- Separates a motor's windings from its iron and holds them in shape. One goes in from each end of the stack. Datum: the stack's end face and the motor's axis.
- Stack: 35 ±0.25 mm long; eight poles 8 mm wide; slots between diameters 54 and 77 mm, corner radius 0.8, open to the bore by 2.5 mm.
- Coils: 33 turns of 0.85 mm wire a pole, in four layers, wound under tension by a needle that comes through the openings. They stand 4.7 mm above the stack.
- At the rear end only, 16 knurled pins, 1.2 × 8 mm, hold the wire ends. They stand 35.2 mm out along each pole and 11.5 mm to either side.
- A ring-shaped board, 78 by 55 mm, rests 6.5 mm above the stack at that end.
- Copper up to 121 °C; flame-retardant.
- 60,000 a year.

Both ends of the stack are alike, so one moulding serves both; the front one just leaves its pin posts empty. Glass-filled, flame-retardant PA6 keeps thin walls stiff when hot.

The mould parts on the face that lies on the stack. Slot liners run down from it, 1.25 mm thick at the root and about 0.9 at the tip with 0.6° of draft. They are 17.3 mm long, so the two sets can't meet even in the shortest stack.

Caps 1.2 mm thick cover the pole ends, with 1 mm radii under the wire. An inner lip and an outer wall, both 6.5 mm high, hold the coil in and carry the board. Gaps in the lip let the needle through. Windows 18 mm wide in the wall give access to the wire ends.

Sixteen posts, 3.4 mm across, have 1.15 mm holes for the 1.2 mm pins.

The part in FreeCAD (millimetres):

```python
"""Insulator. z = 0 lies on the stack, and the mould parts there. One shape serves both ends."""

import math
import FreeCAD as App
import Part
from FreeCAD import Vector

POLES = 8
BORE_D, SHOE_D, SLOT_D = 48, 54, 77
POLE_W, OPENING_W, SLOT_R = 8, 2.5, 0.8
LINER_ROOT, LINER_PLAY, LINER_L = 1.35, 0.1, 17.3
CAP_T, CAP_R, LIP_H, LIP_T, PLASTIC_DRAFT = 1.2, 1, 6.5, 1.4, 0.6
WINDOW_W, SILL_H = 18, 3  # where the coil ends pass through the outer wall
POST_D, POST_H, POST_FLOOR = 3.4, 4.2, 0.8
TERMINAL_D = 1.2
TERMINAL_GRIP = 0.05
TERMINAL_X = 35.2
TERMINAL_Y = 11.5
POLE_ANGLES = [360 / POLES * k - 90 for k in range(POLES)]
SLOT_ANGLE = 180 / POLES
ORIGIN, UP = Vector(0, 0, 0), Vector(0, 0, 1)


def tan(degrees):
    return math.tan(math.radians(degrees))


def polar(shape):
    """Copies of a shape, one per pole."""
    return [shape.rotated(ORIGIN, UP, 360 / POLES * k) for k in range(POLES)]


def section(points):
    """A half section from (radius, z) points, to be revolved about z."""
    corners = [Vector(r, 0, z) for r, z in points]
    return Part.Face(Part.makePolygon(corners + corners[:1]))


def opening(radius, length, width, z, to):
    """A radial opening between two poles, widening by the draft angle from height z to another height."""
    x = radius - length / 2
    near = width / 2
    far = near + abs(to - z) * tan(PLASTIC_DRAFT)
    corners = [Vector(x, -near, z), Vector(x, near, z), Vector(x, far, to), Vector(x, -far, to)]
    prism = Part.Face(Part.makePolygon(corners + corners[:1])).extrude(Vector(length, 0, 0))
    return prism.rotated(ORIGIN, UP, SLOT_ANGLE)


def slot_outline(inset, lean, z):
    """The slot after the pole on +x, with its rounded outline moved in by the lean."""
    corner = max(SLOT_R - inset, 0.3) - lean
    inset = inset + lean
    inner, outer, flank = SHOE_D / 2 + inset, SLOT_D / 2 - inset, POLE_W / 2 + inset

    def rounding(centre_r, way):
        """Start, middle and end of a corner's arc, from the flank to the inner or outer arc."""
        y = flank + corner
        x = math.sqrt(centre_r**2 - y**2)
        a = Vector(0, -1, 0)
        b = Vector(way * x / centre_r, way * y / centre_r, 0)
        middle = a + b
        middle.normalize()
        return [Vector(x, y, z) + d * corner for d in (a, middle, b)]

    def mirrored(points):
        """The same points on the other side of the slot."""
        c, s = math.cos(math.radians(2 * SLOT_ANGLE)), math.sin(math.radians(2 * SLOT_ANGLE))
        return [Vector(p.x * c + p.y * s, p.x * s - p.y * c, p.z) for p in points]

    def middle_of_arc(radius):
        angle = math.radians(SLOT_ANGLE)
        return Vector(radius * math.cos(angle), radius * math.sin(angle), z)

    in_1, out_1 = rounding(inner + corner, -1), rounding(outer - corner, 1)
    in_2, out_2 = mirrored(in_1), mirrored(out_1)
    curves = [
        Part.LineSegment(in_1[0], out_1[0]),
        Part.Arc(*out_1),
        Part.Arc(out_1[2], middle_of_arc(outer), out_2[2]),
        Part.Arc(*out_2[::-1]),
        Part.LineSegment(out_2[0], in_2[0]),
        Part.Arc(*in_2),
        Part.Arc(in_2[2], middle_of_arc(inner), in_1[2]),
        Part.Arc(*in_1[::-1]),
    ]
    return Part.Wire([curve.toShape() for curve in curves])


def winding_slot(inset, lean):
    """One of the eight slots between the poles, as deep as the liners."""
    return Part.makeLoft([slot_outline(inset, 0, 0), slot_outline(inset, lean, -LINER_L)], True, True)


def ring(outer_d, inner_d, length):
    return Part.makeCylinder(outer_d / 2, length).cut(Part.makeCylinder(inner_d / 2, length))


def needle_way(to):
    """An opening toward the bore through which the coils are wound."""
    return opening(SHOE_D / 2, SHOE_D - BORE_D, OPENING_W + 2 * LINER_PLAY, 0, to)


def liner():
    """One of the eight slot liners, tapering to its tip."""
    lean = LINER_L * tan(PLASTIC_DRAFT)
    walls = winding_slot(LINER_PLAY, lean).cut(winding_slot(LINER_ROOT, -lean))
    return walls.cut(needle_way(-LINER_L))


def terminal(pole, side):
    """Where the start (side 1) or the finish (side -1) of a pole's coil is tied off."""
    return App.Rotation(UP, POLE_ANGLES[pole]).multVec(Vector(TERMINAL_X, side * TERMINAL_Y, 0))


TERMINALS = [terminal(pole, side) for pole in range(POLES) for side in (1, -1)]
CAP_W = POLE_W + 2 * LINER_ROOT

lip_r, wall_r = SHOE_D / 2 + LINER_ROOT, SLOT_D / 2 - LINER_ROOT
lean = LIP_H * tan(PLASTIC_DRAFT)

# Lips that keep the coils on the poles, and the outer wall
lips, wall = [
    section([(a, 0), (b, 0), (b - lean, LIP_H), (a + lean, LIP_H)]).revolve(ORIGIN, UP, 360)
    for a, b in ((lip_r - LIP_T, lip_r), (wall_r, wall_r + LIP_T))
]
lips = lips.cut(polar(needle_way(LIP_H)))
wall = wall.cut(polar(opening(wall_r, 4 * LIP_T, WINDOW_W, SILL_H, LIP_H)))

# Caps over the poles, rounded for the wire
cap = Part.makeBox(wall_r - lip_r + LIP_T + 2, CAP_W, CAP_T, Vector(lip_r - LIP_T, -CAP_W / 2, 0))
cap = cap.makeFillet(
    CAP_R, [e for e in cap.Edges if e.BoundBox.XLength > 1 and e.CenterOfMass.z > CAP_T / 2]
)
cap = cap.common(ring(2 * wall_r + LIP_T, 2 * lip_r - LIP_T, CAP_T))

# Posts for the terminals, which only the rear insulator gets
posts = [
    Part.makeCone(POST_D / 2, POST_D / 2 - POST_H * tan(PLASTIC_DRAFT), POST_H, point)
    for point in TERMINALS
]
holes = [
    Part.makeCylinder((TERMINAL_D - TERMINAL_GRIP) / 2, POST_H - POST_FLOOR, point + Vector(0, 0, POST_FLOOR))
    for point in TERMINALS
]

insulator = lips.multiFuse([wall] + polar(cap) + polar(liner()) + posts).removeSplitter()
result = insulator.cut(holes).removeSplitter()
Part.show(result)
```
